This plate is the floor of a six-legged robot's body. It ties six hip servos together and carries the battery. Datum: body centre, x across, y along, in mm.

- Hip axes: (±60, ±120), legs pointing out at 45°; (±100, 0), pointing sideways. Legs sweep to 17 inboard of their axes.
- Each servo has M2 holes 30 inboard of its axis, 13.5 either side, and 36 inboard, 8 either side. Its panel, 21 wide and 3 proud, ends 32 inboard.
- Two upright cross plates at y ±95.5, each with 8 × 3 tabs at x ±13.
- Battery 105 × 34, 180 g, centred at (−10.75, 38); a 20 wide strap crosses it at x 0.
- M3 posts at (44.5, 26), (−38, 16.3), (−38, 59.7), (±10, 72).
- Leads drop through at (±39, −5).

Each hip puts 47 N into the plate's plane. Dry rooms. 500 a year.

The loads lie in the plate's own plane and every interface is a hole or an edge, so a flat sheet does the job. At 500 a year I cut it by laser from acrylic and pay for no tool. The sheet is 3 mm, which brings it level with the servos' raised panels.

Six lobes, 36 mm wide, reach out to the servos and stop 26.5 mm inboard of each axis, clear of the legs' 17. Each lobe is notched 21.5 mm wide round the panel.

The cross plates' slots are 8.25 × 3.35 mm, with most of the play across the tab, where sheet thickness strays. The strap's slots, 21 × 3 mm, start at the battery's sides, so it is pulled straight down.

Windows lighten the plate, and the side pair lets the leads through. Beside the windows at y 45 to 75 a 14 mm rail remains, and the strap post at (−38, 59.7) stands in its middle.

CAD program (build123d, mm):

```python
"""Bottom plate."""

from build123d import *

CORNER_HIP = (60, 120)
MIDDLE_HIP = 100
HIPS = {
    "near left": (-CORNER_HIP[0], -CORNER_HIP[1], 225),
    "near right": (CORNER_HIP[0], -CORNER_HIP[1], 315),
    "middle right": (MIDDLE_HIP, 0, 0),
    "far right": (CORNER_HIP[0], CORNER_HIP[1], 45),
    "far left": (-CORNER_HIP[0], CORNER_HIP[1], 135),
    "middle left": (-MIDDLE_HIP, 0, 180),
}
M2_CLEAR, M3_CLEAR = 2.2, 3.2
ROW_Y, ROW_FIRST, HOLE_PITCH = 13.5, 6, 8
ROW_X = [ROW_FIRST + HOLE_PITCH * k for k in range(4)]
END_X = 36
END_HOLES = [(END_X, -HOLE_PITCH), (END_X, HOLE_PITCH)]
HIP_HOLES = [(ROW_X[-1], -ROW_Y), (ROW_X[-1], ROW_Y)] + END_HOLES
PANEL_END = 32
PANEL_WIDE = 21
PANEL_PLAY = 0.25
SHEET = 3
SLOT_PLAY, SHEET_PLAY = 0.25, 0.35  # along a tab, and across it, where the sheet's own thickness strays
WAIST, PLATE_END, LOBE_WIDE, LOBE_STOP, LOBE_SHOULDER = 45, 100, 36, 26.5, 14
END_PLATE_Y = 95.5
END_TAB = 8
END_TAB_X = 13
SIDE_WINDOW = [(24, -11.5), (39, -11.5), (47.5, -3), (47.5, 3), (39, 11.5), (24, 11.5)]
FAR_WINDOW = [(14, 45), (19, 45), (31, 57), (31, 63), (19, 75), (14, 75)]
NEAR_WINDOW = [(9, -45), (9, -68), (14, -76), (22, -76), (22, -45)]
WINDOW_R = 2.5
ARROW = [(0, 84), (5, 90), (-5, 90)]
CENTRE_HOLE = 10
PAYLOAD_AT = (10, 72)
BATTERY, BATTERY_Y = (105, 34, 24), 38  # three cells, 2,200 mAh
BATTERY_STOP_AT = (44.5, 26)
STRAP_WIDE, STRAP_THICK = 20, 1.5
STRAP_EYE = 3.2
STRAP_POST_X, STRAP_POST_Y = -38, BATTERY[1] / 2 + STRAP_THICK + STRAP_EYE  # a post on each side of the pack
STRAP_POSTS = [(STRAP_POST_X, BATTERY_Y + s * STRAP_POST_Y) for s in (-1, 1)]


def both_sides(points):
    return sorted({(s * x, y) for x, y in points for s in (-1, 1)})


def four_ways(points):
    return both_sides([(x, s * y) for x, y in points for s in (-1, 1)])


def flipped(points):
    """An outline's mirror image across the y axis, in the same sense."""
    return [(-x, y) for x, y in reversed(points)]


def hip_case(leg):
    """Where a hip servo lies in the body."""
    x, y, heading = HIPS[leg]
    return Pos(x, y) * Rot(0, 0, heading + 180)


def lobe(leg):
    """The tip of a plate's lobe, notched round the servo's raised panel, anticlockwise."""
    half, notch = LOBE_WIDE / 2, PANEL_WIDE / 2 + PANEL_PLAY
    side = [(LOBE_STOP + 2, half), (LOBE_STOP, half - 2), (LOBE_STOP, notch), (PANEL_END + PANEL_PLAY, notch)]
    return [tuple((hip_case(leg) * Pos(x, y)).position)[:2] for x, y in side + [(x, -y) for x, y in reversed(side)]]


def body_outline():
    """The plate before the strap's slots and the posts' holes are cut: six lobes, the windows, the servos' holes and the slots for the cross plates."""
    corner, half = lobe("far right"), LOBE_WIDE / 2
    (x0, y0), (x1, y1) = corner[0], corner[-1]
    quarter = lobe("middle right")[4:] + [(WAIST + LOBE_SHOULDER, half), (WAIST, half + LOBE_SHOULDER), (WAIST, y0 - x0 + WAIST)]
    quarter += corner + [(x1 - y1 + PLATE_END, PLATE_END)]
    far = quarter + flipped(quarter)
    with BuildSketch() as plate:
        Polygon(far + [(-x, -y) for x, y in far], align=None)
        for turn in (0, 180):
            Polygon(ARROW, align=None, rotation=turn, mode=Mode.SUBTRACT)
        fillet(plate.vertices(), 0.5)
        with BuildSketch(mode=Mode.SUBTRACT) as windows:
            for window in (SIDE_WINDOW, FAR_WINDOW, NEAR_WINDOW):
                Polygon(window, align=None)
                Polygon(flipped(window), align=None)
            fillet(windows.vertices(), WINDOW_R)
        with Locations([hip_case(leg) * Pos(*hole) for leg in HIPS for hole in HIP_HOLES]):  # AX-12A flange
            Circle(M2_CLEAR / 2, mode=Mode.SUBTRACT)
        with Locations(four_ways([(END_TAB_X, END_PLATE_Y)])):
            Rectangle(END_TAB + SLOT_PLAY, SHEET + SHEET_PLAY, mode=Mode.SUBTRACT)
        Circle(CENTRE_HOLE / 2, mode=Mode.SUBTRACT)
    return plate.sketch


outline = body_outline()
with BuildPart() as plate:
    with BuildSketch():
        add(outline)
        with Locations((0, BATTERY_Y)):  # slots for the battery strap
            with GridLocations(0, BATTERY[1] + SHEET, 1, 2):
                RectangleRounded(STRAP_WIDE + 1, SHEET, 0.5, mode=Mode.SUBTRACT)
        with Locations(BATTERY_STOP_AT, *STRAP_POSTS, *both_sides([PAYLOAD_AT])):  # the screws of the posts
            Circle(M3_CLEAR / 2, mode=Mode.SUBTRACT)
    extrude(amount=SHEET)

result = plate.part
```
